We need a foot for a bench-top vacuum pump that weighs 4.1 kg and stands on four of them. They sit at the four housing screws, which are sunk into the pump's aluminium underside.

The counterbores are 9 mm in diameter, on an 84 mm circle. The screw head leaves 11 mm of free depth above the underside. The base is 95 mm across and the foot should not stand out past it. Toward the middle, a removable cover reaches 35 mm from the pump's axis and must come off with the feet in place.

The pump is 155 mm high without feet and may be 180 mm with them. Each foot carries 4.1 x 9.81 / 4 = 10 N. It must stay on when the pump is lifted, yet come off by hand to free the screw. Use is indoors, at 5 to 35 °C. Quantity: 6,000 a year.

The counterbore is already there, so the foot plugs into it and needs no screw of its own. I mould it in nitrile rubber, which gives enough to push in by hand and stretches off the mould over its barbs.

- **Stem:** it enters 6 mm and stops 5 mm short of the screw head. Two barbs of 9.9 mm are squeezed into the 9 mm hole, 0.45 mm a side. They taper toward the tip and are steep toward the mouth, so the foot goes in more easily than it comes out. The tip narrows to 8 mm to find the hole.
- **Hollow core:** a blind bore of about 5 mm lets the stem's wall yield inward. A solid stem would have to be compressed.
- **Pad:** it is 11 mm wide, which just reaches the base's rim and stays 1.5 mm clear of the cover. It is 7 mm high and brings the pump to 162 mm. The sides taper slightly for release.

CAD program (CadQuery, mm):

```python
"""Foot. The hollow stem's two barbs grip in a housing screw's counterbore."""

import cadquery as cq

M5_CBORE = 9
FOOT_D, FOOT_H = 11, 7

# (diameter, z) corners of the half section
barbs = [(M5_CBORE + over, z + up) for z in (1, 3.5) for over, up in ((0.2, 0), (0.9, 0.3), (0.3, 2))]
outside = [(0, -FOOT_H), (FOOT_D - 0.3, -FOOT_H), (FOOT_D, 0), (M5_CBORE + 0.3, 0), *barbs, (M5_CBORE - 1, 6)]
inside = [(0, -2), (4.7, -2), (5, 6)]

foot = (
    cq.Workplane("XZ")
    .polyline([(d / 2, z) for d, z in outside + inside[::-1]])
    .close()
    .revolve(360, (0, 0, 0), (0, 1, 0))
    .faces("<Z")
    .edges("%CIRCLE")
    .fillet(0.8)
)

result = foot
```
